- One of two uprights that carry a cart's front bumper below the chassis.
- Datum: the flat underside of the front chassis tube, 30 mm wide.
- On the upright's outer side a steel plate, 30 mm wide and 4 mm thick, reaches 68 mm below the datum. It has 6.6 mm holes 24 and 56 mm down.
- The bumper's cross bar, 30 mm square, lies against the front face with its middle 155 mm below the datum. Its height must be adjustable.
- Worst load: the cart pushing against an obstacle, 800 N rearward at the bar, shared by both uprights but at times all on one.
- Outdoors.
- 40 a year.

Height adjustment settles this one: a length of 30 mm slotted profile lets the bar's bracket slide and clamp anywhere on the front slot. The side slot takes the two screws through the steel plate, so the piece needs no drilling, only two square saw cuts.

It is 177 mm long. The top stands against the tube's underside, which stops it from being pushed up, and the foot ends 7 mm below the bar.

The weakest place is at the lower screw, 99 mm above the bar's middle. With all 800 N on one upright the moment is 79 N m. The profile's section modulus is about 2.4 cm³, so the stress is 33 MPa, far below what 6063-T6 stands.

CAD program (FreeCAD, mm):

```python
"""Hanger. z runs up from its foot; its top, at z = 177, meets the tube's underside, the brief's datum.

FRAME_UNDER and HANGER_FOOT are heights above the ground.
"""

import FreeCAD as App
import Part
from FreeCAD import Vector

CELL = 30
PROFILE_RADIUS = 2
SLOT_OPENING, SLOT_LIP, SLOT_WIDTH, SLOT_SHOULDER, SLOT_DEPTH = 8.2, 2.1, 16.5, 5.2, 9
CORE_BORE = 6.8
FRAME_UNDER = 298
HANGER_FOOT = 121

length = FRAME_UNDER - HANGER_FOOT

bar = Part.makeBox(CELL, CELL, length, Vector(-CELL / 2, -CELL / 2, 0))
bar = bar.makeFillet(PROFILE_RADIUS, [e for e in bar.Edges if abs(e.Length - length) < 1e-6])

floor = SLOT_WIDTH / 2 - (SLOT_DEPTH - SLOT_SHOULDER)
slot = [(floor, -SLOT_DEPTH), (SLOT_WIDTH / 2, -SLOT_SHOULDER), (SLOT_WIDTH / 2, -SLOT_LIP), (SLOT_OPENING / 2, -SLOT_LIP), (SLOT_OPENING / 2, 1)]
outline = slot + [(-x, y) for x, y in reversed(slot)]
points = [Vector(x, CELL / 2 + y, 0) for x, y in outline]
mouth = Part.Face(Part.makePolygon(points + points[:1])).extrude(Vector(0, 0, length))

for angle in (0, 90, 180, 270):
    bar = bar.cut(mouth.rotated(Vector(0, 0, 0), Vector(0, 0, 1), angle))
bar = bar.cut(Part.makeCylinder(CORE_BORE / 2, length))

result = bar
Part.show(result)
```
